A toy tank built of studded bricks has a hatch in its deck; this piece surrounds and hinges it. Datum: middle of the foot, X forward, Z up.

- Space: 64 mm (X) by 48 mm, 8 mm grid; top at z = 3.2, with studs for further plates.
- Studs below, 4.84 mm across, 1.8 high: y = ±20 at x = −28 to 28; x = −28 at y = ±4, ±12. A flat plate lies at z = 0 under x = −24 to −16, |y| < 16.
- Door: 39.8 x 31.8 mm, middle at x = 4, 3.2 thick; behind it a knuckle 22 wide, back to x = −21.2. Pin axis x = −20, z = 1.2; 2.2 mm across to |y| = 12.4, then 2.0 to 14.8. Its front edge has a recess below, 1.5 deep, 16.4 wide, 1.0 high.
- The door opens 92° and cannot be levered out.
- A palm presses 50 N, spread over the rim.
- 50,000 a year.

The hinge decides the shape. If the pins snapped in from above, a child could lever the door out. So their seats are open below, 2.2 mm wide, and the flat plate underneath shuts them. A bridge 0.9 mm thick stays over each pin's tip. All this draws straight out of a two-plate ABS mould, with two blades on the core and no side cores.

The opening gives the door 0.2 mm a side, and 0.5 mm more at the back, where its edge swings. In front a ledge 16 mm wide and 1.0 mm high carries the free edge level.

The rim has one row of studs all round, 24 in all, and is one place wider at the hinge. Posts of 3.2 mm between the places grip the studs below. The front side spans 32 mm unsupported. Its four places take 50 × 4/24 = 8 N, so 8 × 32 / 8 = 32 N·mm on a section of about 6 mm³: 5 MPa, which is low for ABS.

CAD program (CadQuery, mm):

```python
"""Door frame. 6 x 8 plate round an opening, with a ledge for the door's free edge. The pins' seats are open below, where the sill plate shuts them."""

import math
import cadquery as cq

PITCH = 8.0
PLATE = 3.2
PLAY = 0.1  # each side of an element stands back from the grid
SOCKET = 4.8  # nominal stud: the room between walls and tubes
CLUTCH = 0.04  # the stud is so much larger; it relies on the 0.02 that brick moulds are held to
STUD_D = SOCKET + CLUTCH
STUD_H = 1.8
STUD_EDGE = 0.2
STUD_CORE_D, STUD_CORE_H = 2.6, 1.6  # studs are cored from below
ROOF = 1.1
SOCKET_H = PLATE - ROOF  # so deep the socket has no draft
POST_D = PITCH - SOCKET
DRAFT = 0.6  # degrees
TAPER = math.tan(math.radians(DRAFT))
FRAME_STUDS = (8, 6)
DOOR_STUDS = (5, 4)
DOOR_PLAY, DOOR_SWING = 0.1, 0.5  # more room beside the knuckle, where the door's back edge swings
KNUCKLE_W = 22.0
DOOR_PIN_D, DOOR_PIN_L = 2.2, 1.4  # in a window of the frame
HINGE_Z = 1.2  # above the sill plate, on which the knuckle lies
DOOR_TIP_D, DOOR_TIP_L = 2.0, 2.4  # shut in under a bridge of the frame
LEDGE_L, LEDGE_T, LEDGE_W = 1.3, 1.0, 16.0  # the shut door lies on it


def cells(nx, ny, without=()):
    """The stud places of an element."""
    return [(PITCH * (i - (nx - 1) / 2), PITCH * (j - (ny - 1) / 2)) for i in range(nx) for j in range(ny) if (i, j) not in without]


def placed(shape, spots, z=0):
    """Copies of a shape at the spots, at height z."""
    return (
        cq.Workplane("XY", origin=(0, 0, z))
        .pushPoints(spots)
        .eachpoint(lambda loc: shape.moved(loc), useLocalCoordinates=True)
    )


def drafted_opening(x0, x1, width):
    """A cutter for an opening through the plate, with its size at z = 0 and wider above."""
    lean = 2 * TAPER * PLATE
    return (
        cq.Workplane("XY", origin=((x0 + x1) / 2, 0, PLATE))
        .rect(x1 - x0 + lean, width + lean)
        .extrude(-PLATE, taper=DRAFT)
    )


HINGE_X = (1.5 - FRAME_STUDS[0] / 2) * PITCH  # in the frame
DOOR_X = PITCH / 2  # the door's middle in the frame

nx, ny = FRAME_STUDS
length, width = nx * PITCH, ny * PITCH
spots = cells(nx, ny, without=[(i, j) for i in range(1, nx - 1) for j in range(1, ny - 1)])
front = DOOR_X + DOOR_STUDS[0] * PITCH / 2 + PLAY
back = DOOR_X - DOOR_STUDS[0] * PITCH / 2 - PLAY - DOOR_SWING
window, seat = KNUCKLE_W / 2 + DOOR_PIN_L + 2 * DOOR_PLAY, DOOR_TIP_D + 2 * DOOR_PLAY

# plate with the openings for the door and its knuckle
knuckle_x = HINGE_X + PITCH / 2
frame = (
    cq.Workplane("XY")
    .rect(length - 2 * PLAY, width - 2 * PLAY)
    .extrude(PLATE, taper=DRAFT)
    .cut(drafted_opening(back, front, DOOR_STUDS[1] * PITCH + 2 * PLAY))
    .cut(drafted_opening(knuckle_x - PITCH - PLAY, knuckle_x + PITCH + PLAY, KNUCKLE_W + 4 * DOOR_PLAY))
)

# the hollow below, in which walls and posts grip the studs
# a post has its size where a stud's end meets it
foot = POST_D - 2 * TAPER * (STUD_H - STUD_EDGE)
post = cq.Solid.makeCone(foot / 2, foot / 2 + TAPER * SOCKET_H, SOCKET_H)
posts = [(x, y) for x, _ in cells(nx - 1, 1) for y in (-(width - PITCH) / 2, (width - PITCH) / 2)]
posts += [(x, y) for _, y in cells(1, ny - 1) for x in (-(length - PITCH) / 2, (length - PITCH) / 2)]
room = (
    cq.Workplane("XY")
    .rect(length - PITCH + SOCKET, width - PITCH + SOCKET)
    .rect(length - PITCH - SOCKET, width - PITCH - SOCKET)
    .extrude(SOCKET_H)
    .cut(placed(post, posts))
)
frame = frame.cut(room)

# studs
stud = cq.Workplane("XY").circle(STUD_D / 2).extrude(STUD_H).faces(">Z").edges().chamfer(STUD_EDGE).val()
core = cq.Solid.makeCone(STUD_CORE_D / 2, STUD_CORE_D / 2 - STUD_EDGE, STUD_CORE_H)
frame = frame.union(placed(stud, spots, PLATE)).cut(placed(core, spots, PLATE - ROOF))

# ledge
frame = frame.union(
    cq.Workplane("XY")
    .box(LEDGE_L + PLAY, LEDGE_W, LEDGE_T, centered=(False, True, False))
    .translate((front - LEDGE_L, 0, 0))
)

# windows for the pins and seats for their tips
frame = frame.cut(
    cq.Workplane("XY", origin=(HINGE_X, 0, 0))
    .box(DOOR_PIN_D + 4 * DOOR_PLAY, 2 * window, PLATE, centered=(True, True, False))
)
frame = frame.cut(
    cq.Workplane("XZ", origin=(HINGE_X, 0, 0))
    .moveTo(-seat / 2, 0)
    .lineTo(-seat / 2, HINGE_Z)
    .threePointArc((0, HINGE_Z + seat / 2), (seat / 2, HINGE_Z))
    .lineTo(seat / 2, 0)
    .close()
    .extrude(window + DOOR_TIP_L, both=True)
)

result = frame
```
